- First gear on a small brushless motor: up to 23,000 rpm, and 23.4 mN m at stall in both directions.
- Datum: the motor's mounting face, heights along the shaft.
- Shaft: Ø1.5 mm, with a flat 0.2 mm deep from 1.7 to 3.7 mm.
- Mating wheel: 51 teeth, module 0.3, 20°, profile shift −0.4, 9 mm away. It lies between 2.1 and 3.1 mm and can float up by 0.15 mm.
- Reduction: 5.67:1.
- The gear turns in a Ø4.5 mm bore that ends at 4.2 mm. The motor's boss is 0.6 mm high.
- Greased; it must not work loose under shock and reversal.
- 3,000 a year.

51 / 5.67 gives nine teeth. At module 0.3 the root is small, and the shaft takes most of it. The profile shift of +0.4, which matches the wheel's −0.4 and keeps the 9 mm centres, raises the root to 2.19 mm. That leaves 0.33 mm over the hole; without the shift it would be 0.21 mm.

At stall the teeth carry 0.0234 / 0.00135 = 17 N. They meet the wheel 5.67 times per wheel turn at high speed, so the gear is case-hardened 16MnCr5, turned, broached and hobbed.

The hole is D-shaped and 0.03 mm larger than the shaft. The flat carries the torque, and the gap takes retaining compound, which keeps the pinion on.

It is 2 mm long, the full length of the shaft's flat. The 1 mm wheel stays fully in mesh wherever it floats, and the 3.54 mm tip diameter clears the bore.

CAD program (CadQuery, mm):

```python
"""Motor pinion. z = 0 is its end toward the motor, 1.7 mm above the motor's mounting face."""

import math
import cadquery as cq

MODULE = 0.3
PINION = 9
SHIFT = 0.4
THINNING = 0.02
PRESSURE_ANGLE = 20
MOTOR_PINION_L = 2
MOTOR_SHAFT = 1.5
MOTOR_FLAT = 0.2
BOND_PLAY = 0.03


def polar(radius, degrees):
    return radius * math.cos(math.radians(degrees)), radius * math.sin(math.radians(degrees))


def gear_outline(module, teeth, shift, tip, thinning):
    """Involute teeth, the first on +x."""
    alpha = math.radians(PRESSURE_ANGLE)
    pitch = module * teeth / 2
    base, root = pitch * math.cos(alpha), pitch - module * (1.25 - shift)
    start = max(base, root)
    thickness = module * (math.pi / 2 + 2 * shift * math.tan(alpha)) - thinning

    def half_angle(radius):
        at = math.acos(min(base / radius, 1))
        return math.degrees(thickness / (2 * pitch) + math.tan(alpha) - alpha - math.tan(at) + at)

    radii = [start + (tip - start) * (k / 4) ** 1.5 for k in range(5)]
    step = 360 / teeth
    outline = cq.Workplane("XY").moveTo(*polar(root, -half_angle(start)))
    for k in range(teeth):
        mid = k * step
        if root < base:
            outline = outline.lineTo(*polar(base, mid - half_angle(base)))
        outline = (
            outline.spline([polar(r, mid - half_angle(r)) for r in radii[1:]], includeCurrent=True)
            .threePointArc(polar(tip, mid), polar(tip, mid + half_angle(tip)))
            .spline([polar(r, mid + half_angle(r)) for r in radii[-2::-1]], includeCurrent=True)
        )
        if root < base:
            outline = outline.lineTo(*polar(root, mid + half_angle(base)))
        outline = outline.threePointArc(
            polar(root, mid + step / 2), polar(root, mid + step - half_angle(start))
        )
    return outline.close()


def flatted_shaft(diameter):
    """The motor shaft's D section."""
    radius = diameter / 2
    flat = radius - MOTOR_FLAT
    half_chord = math.sqrt(radius**2 - flat**2)
    return (
        cq.Workplane("XY")
        .moveTo(flat, -half_chord)
        .lineTo(flat, half_chord)
        .threePointArc((-radius, 0), (flat, -half_chord))
        .close()
    )


pinion_tip = MODULE * (PINION / 2 + 1 + SHIFT)
gear = gear_outline(MODULE, PINION, SHIFT, pinion_tip, THINNING).extrude(MOTOR_PINION_L)
gear = gear.cut(flatted_shaft(MOTOR_SHAFT + BOND_PLAY).extrude(MOTOR_PINION_L))

result = gear
```
